Body cover of a driverless stacker, 150 a year. It draws off forward for service; people touch it.

Datum: floor, centre line, rear edge.

- Below: a steel band, top at 245 mm. Its plan is 858 wide at the rear with sides closing 1.5° forward, and a front bowed at R1300, 361 ahead, with R90 corners.
- Control panel: 2 mm thick, 682 wide, 274 down a slope 28° off upright, lower edge arched at R580, five M4 studs on its back. Its upper edge is 1,485 up and 202 ahead.
- A mast 660 wide rises through the top. Ahead of it a steel shelf just as wide, 12 thick with its top at 1,483, reaches to 196 ahead; the panel's top edge is bent back on to it, at the sides to 189 ahead. Beside the mast the posts end in lids at 1,452, which reach to 74 ahead. The battery switch on the right lid stays outside the cover; its collar stands 10 above the lid and reaches to 71.5 ahead.
- M6 threads in posts behind each side wall, 42 ahead, at 337, 800 and 1,257.
- Two lamps, 186 x 40, in front, 197 off centre and 1,085 up, each on two M4 screws 104 to either side of its middle; a grip of 114 x 50 in each side, 145 ahead, at 1,062.
- Warm air must escape; no fingers in.

A cover of this size at 150 a year suits vacuum forming: one ABS shell, 4 mm thick, on a single tool. It leaves the tool along the same direction as it leaves the truck. The sides already close by 1.5° toward the front, and I give the roof the same draft. Creases are R12.

All openings are cut on the router afterwards. The panel lies in a rebate 2 mm deep with 0.7 mm of gap, flush with the slope. Behind it a ledge of 22 mm stays for the five studs. The roof is cut away for mast and panel.

The six fixing holes are 14 mm for spacer sleeves of 12, which carry the screws' force past the plastic and let the cowl be set by 1 mm each way. It stands 0.5 mm off the band. Thirty slots in each side let air through; at 6 mm wide they keep fingers out.

Beside the mast the top must keep a hand out. Cut to the panel's width all the way back, the roof would leave 11.7 mm along each side of the mast, and where it ends, 68 ahead, a mouth 93 wide and 32 high would stand open over each post's lid. So from 188 ahead to the rear the cut is only 668 wide, which leaves 4 mm on each side; the posts behind the side walls hold the cowl across. A 4 mm ABS plate is glued in across each mouth, from the side wall to 4 mm off the mast and from 1,454, 2 above the lid, up to the roof; formed with the shell, it would lock the shell on its tool. Its rear face is 74 ahead, which leaves the battery switch's collar 1.5 mm even with the cowl set fully back.

The model, in FreeCAD:

```python
"""Cowl."""

import math
import FreeCAD as App
import Part
from FreeCAD import Vector

HALF_W, NOSE_Y = 429, -361
BOW_R, BOW_ANGLE, CORNER_R = 1300, 15.7, 90
DRAFT = 1.5  # side and top walls, to leave the forming tool
COWL_T, COWL_TOP, CREASE_R, SEAM = 4, 1485, 12, 0.5  # the seam: what trimmed edges keep clear
BROW_Y, SLOPE = -202, 28  # top edge of the panel, and its lean from upright
NOTCH_Y, NOTCH_Z, NOTCH_R = -68, 1454, 16
MAST_HALF, MAST_GAP, REAR_PLATE_Y = 330, 4, -74  # the plates over the posts' lids stay clear of the battery switch
VENT_Y, VENT_W = -162, 6
VENTS = [(1289, 14.4, 7, 90, 10), (968, 24, 16, 104, 15), (459, 24, 7, 104, 15)]  # top slot, pitch, count, length, slant
HANDLE_Y, HANDLE_Z, HANDLE_CUT = -145, 1062, (114, 50, 14)
COWL_SCREW_Y = -42
COWL_SCREW_Z = (337, 800, 1257)
SLEEVE_D = 12
COWL_HOLE = SLEEVE_D + 2  # lets the cowl be set by 1 each way
LAMP_X, LAMP_Z, LAMP_LENS, LAMP_SCREW = 197, 1085, (186, 40), 104
FASCIA_T, FASCIA_HALF, FASCIA_DEEP, FASCIA_BOW, FASCIA_R = 2, 341, 274, 580, 110
FASCIA_GAP = 0.7
FASCIA_LIP = 22
FASCIA_HEM_Y = -189
FASCIA_STUDS, FASCIA_STUD_HOLE = [(-329, -90), (-215, -219), (0, -262), (215, -219), (329, -90)], 7  # on its back, through the cowl's ledge
BAND_TOP = 245
SHELF_T = 12
SHELF_TOP = COWL_TOP - FASCIA_T
ROOF_CUT = SHELF_TOP - SHELF_T - 1
CLEAR = {3: 3.4, 4: 4.5, 5: 5.5, 6: 6.6, 8: 9, 10: 11, 12: 13.5}
SIDES = (-1, 1)


def sin(degrees):
    return math.sin(math.radians(degrees))


def cos(degrees):
    return math.cos(math.radians(degrees))


def tan(degrees):
    return math.tan(math.radians(degrees))


def plane(origin, x_dir, z_dir):
    return App.Placement(origin, App.Rotation(x_dir, z_dir.cross(x_dir), z_dir, "ZXY"))


def line(a, b):
    return Part.LineSegment(a, b).toShape()


def arc(a, b, c):
    return Part.Arc(a, b, c).toShape()


def flipped(points):
    """The same corners on the other side of x = 0, in reverse order."""
    return [(-p[0], *p[1:]) for p in reversed(points)]


def outline(*corners):
    """A face through corners (x, y) or (x, y, radius)."""
    points, runs = [Vector(*c[:2]) for c in corners], []
    for k, (p, corner) in enumerate(zip(points, corners)):
        if len(corner) == 2:
            runs.append([p])
            continue
        a, b = (points[k - 1] - p).normalize(), (points[(k + 1) % len(points)] - p).normalize()
        half, r = math.degrees(a.getAngle(b)) / 2, corner[2]
        runs.append([p + a * (r / tan(half)), p + (a + b).normalize() * (r / sin(half) - r), p + b * (r / tan(half))])
    edges = []
    for run, following in zip(runs, runs[1:] + runs[:1]):
        if len(run) == 3:
            edges.append(arc(*run))
        edges.append(line(run[-1], following[0]))
    return Part.Face(Part.Wire(edges))


def shifted(path, by):
    """An open path of corners, moved sideways to its left."""
    points = [Vector(*c[:2]) for c in path]
    ways = [(b - a).normalize() for a, b in zip(points, points[1:])]
    out = []
    for p, corner, a, b in zip(points, path, ways[:1] + ways, ways + ways[-1:]):
        q = p + Vector(-a.y - b.y, a.x + b.x, 0) * (by / (1 + a.dot(b)))
        out.append((q.x, q.y, *(r - by * math.copysign(1, a.cross(b).z) for r in corner[2:])))
    return out


def slot(length, width):
    """A face with round ends, centred on the origin."""
    a, r = (length - width) / 2, width / 2
    return Part.Face(Part.Wire([
        line(Vector(-a, -r, 0), Vector(a, -r, 0)),
        arc(Vector(a, -r, 0), Vector(a + r, 0, 0), Vector(a, r, 0)),
        line(Vector(a, r, 0), Vector(-a, r, 0)),
        arc(Vector(-a, r, 0), Vector(-a - r, 0, 0), Vector(-a, -r, 0)),
    ]))


def prism(face, z0, z1, on=App.Placement()):
    """A face drawn in XY, extruded from z0 to z1 of a plane."""
    return face.extrude(Vector(0, 0, z1 - z0)).translated(Vector(0, 0, z0)).transformed(on.toMatrix())


def block(x0, x1, y0, y1, z0, z1):
    return Part.makeBox(x1 - x0, y1 - y0, z1 - z0, Vector(x0, y0, z0))


def disc(d, z0, z1, on, at=(0, 0)):
    """A cylinder from z0 to z1 of a plane."""
    return Part.makeCylinder(d / 2, z1 - z0, on.multVec(Vector(at[0], at[1], z0)), on.Rotation.multVec(Vector(0, 0, 1)))


APEX_Y = NOSE_Y - BOW_R * (1 / cos(BOW_ANGLE) - 1)
CORNER_X = (HALF_W + APEX_Y * tan(DRAFT)) / (1 - tan(BOW_ANGLE) * tan(DRAFT))
PANEL = plane(Vector(0, BROW_Y, COWL_TOP), Vector(1, 0, 0), Vector(0, -cos(SLOPE), sin(SLOPE)))
ROOF = plane(Vector(0, BROW_Y, COWL_TOP), Vector(1, 0, 0), Vector(0, -sin(DRAFT), cos(DRAFT)))
SIDE_VIEW = plane(Vector(0, 0, 0), Vector(0, 1, 0), Vector(1, 0, 0))
LAMP_ANGLE, LAMP_SCREW_ANGLE = math.degrees(math.asin(LAMP_X / BOW_R)), math.degrees(LAMP_SCREW / BOW_R)


def wall_x(y):
    return HALF_W + y * tan(DRAFT)


def body_path(inset=0, rear=0):
    right = [(CORNER_X, APEX_Y + CORNER_X * tan(BOW_ANGLE), CORNER_R), (wall_x(rear), rear)]
    return shifted([*flipped(right), (0, APEX_Y, BOW_R), *right], inset)


def on_wall(side, y, z):
    """The plane of a side wall, facing out."""
    return plane(Vector(side * wall_x(y), y, z), Vector(sin(DRAFT), side * cos(DRAFT), 0), Vector(side * cos(DRAFT), -sin(DRAFT), 0))


def on_bow(angle, z):
    """The plane that touches the bowed front, facing out."""
    return plane(Vector(BOW_R * sin(angle), NOSE_Y + BOW_R * (1 - cos(angle)), z), Vector(cos(angle), sin(angle), 0), Vector(sin(angle), -cos(angle), 0))


def cowl_body(inset=0, rear=0, bottom=BAND_TOP + SEAM):
    body = prism(outline(*body_path(inset, rear)), bottom, COWL_TOP + 50)
    for top in (PANEL, ROOF):
        body = body.cut(block(-1000, 1000, -1000, 1000, -inset, 1000).transformed(top.toMatrix()))

    def lies_on(edge, top):
        return all(abs(top.inverse().multVec(v.Point).z + inset) < 1e-3 for v in edge.Vertexes)

    creases = [e for e in body.Edges if e.CenterOfMass.y < rear - 10 and (lies_on(e, PANEL) or lies_on(e, ROOF))]
    return body.makeFillet(CREASE_R - inset, creases)


def cowl_room():
    """The space inside the shell, less a plate across the roof's rear end. The mast's cut parts it in two, which are glued in."""
    room = cowl_body(COWL_T, 5, BAND_TOP - 5)
    return room.cut(block(-HALF_W, HALF_W, REAR_PLATE_Y - COWL_T, REAR_PLATE_Y, NOTCH_Z, COWL_TOP + 20))


def fascia_outline(grow=0, top=30):
    half, bow, r = FASCIA_HALF + grow, FASCIA_BOW + grow, FASCIA_R + grow
    centre = Vector(0, FASCIA_BOW - FASCIA_DEEP, 0)
    corner = Vector(half - r, centre.y - math.sqrt((bow - r) ** 2 - (half - r) ** 2), 0)
    out = (corner - centre).normalize()
    right = [
        Vector(half, top, 0),
        Vector(half, corner.y, 0),
        corner + (out + Vector(1, 0, 0)).normalize() * r,
        centre + out * bow,
    ]
    left = [Vector(-p.x, p.y, 0) for p in right]
    return Part.Face(Part.Wire([
        line(right[0], left[0]),
        line(left[0], left[1]),
        arc(left[1], left[2], left[3]),
        arc(left[3], centre - Vector(0, bow, 0), right[3]),
        arc(right[3], right[2], right[1]),
        line(right[1], right[0]),
    ]))


def vent_slots():
    return [((VENT_Y, top - k * pitch), length, slant) for top, pitch, count, length, slant in VENTS for k in range(count)]


def lamp_screw_planes():
    return [on_bow(side * LAMP_ANGLE + end * LAMP_SCREW_ANGLE, LAMP_Z) for side in SIDES for end in SIDES]


def make_cowl():
    cowl = cowl_body().cut(cowl_room())
    cowl = cowl.cut(prism(fascia_outline(-FASCIA_LIP), -7, 1, PANEL))  # opening behind the fascia
    cowl = cowl.cut(prism(fascia_outline(FASCIA_GAP), -FASCIA_T, 1, PANEL))  # its rebate
    cowl = cowl.cut(block(-FASCIA_HALF - FASCIA_GAP, FASCIA_HALF + FASCIA_GAP, BROW_Y - 20, FASCIA_HEM_Y + 1, ROOF_CUT, COWL_TOP + 20))  # room for the fascia's bent edge
    cowl = cowl.cut(block(-MAST_HALF - MAST_GAP, MAST_HALF + MAST_GAP, FASCIA_HEM_Y, 10, NOTCH_Z - 1, COWL_TOP + 20))  # the mast comes through

    profiles = [outline((NOTCH_Y, NOTCH_Z + 60), (NOTCH_Y, NOTCH_Z, 6), (0, NOTCH_Z, NOTCH_R), (0, NOTCH_Z - 40), (20, NOTCH_Z - 40), (20, NOTCH_Z + 60))]
    for (y, z), length, slant in vent_slots():
        place = App.Placement(Vector(y, z, 0), App.Rotation(Vector(0, 0, 1), slant))
        profiles.append(slot(length, VENT_W).transformed(place.toMatrix()))
    w, h, r = HANDLE_CUT
    y0, y1, z0, z1 = HANDLE_Y - w / 2, HANDLE_Y + w / 2, HANDLE_Z - h / 2, HANDLE_Z + h / 2
    profiles.append(outline((y0, z0, r), (y1, z0, r), (y1, z1, r), (y0, z1, r)))
    cowl = cowl.cut([prism(face, -HALF_W - 10, HALF_W + 10, SIDE_VIEW) for face in profiles])

    holes = []
    for side in SIDES:
        holes.append(prism(slot(LAMP_LENS[0] + 1, LAMP_LENS[1] + 1), -12, 12, on_bow(side * LAMP_ANGLE, LAMP_Z)))
        for z in COWL_SCREW_Z:
            holes.append(disc(COWL_HOLE, -6, 2, on_wall(side, COWL_SCREW_Y, z)))
    for place in lamp_screw_planes():
        holes.append(disc(CLEAR[4], -6, 2, place))
    for at in FASCIA_STUDS:
        holes.append(disc(FASCIA_STUD_HOLE, -6, 0, PANEL, at))
    return cowl.cut(holes).removeSplitter()


result = make_cowl()
Part.show(result)
```
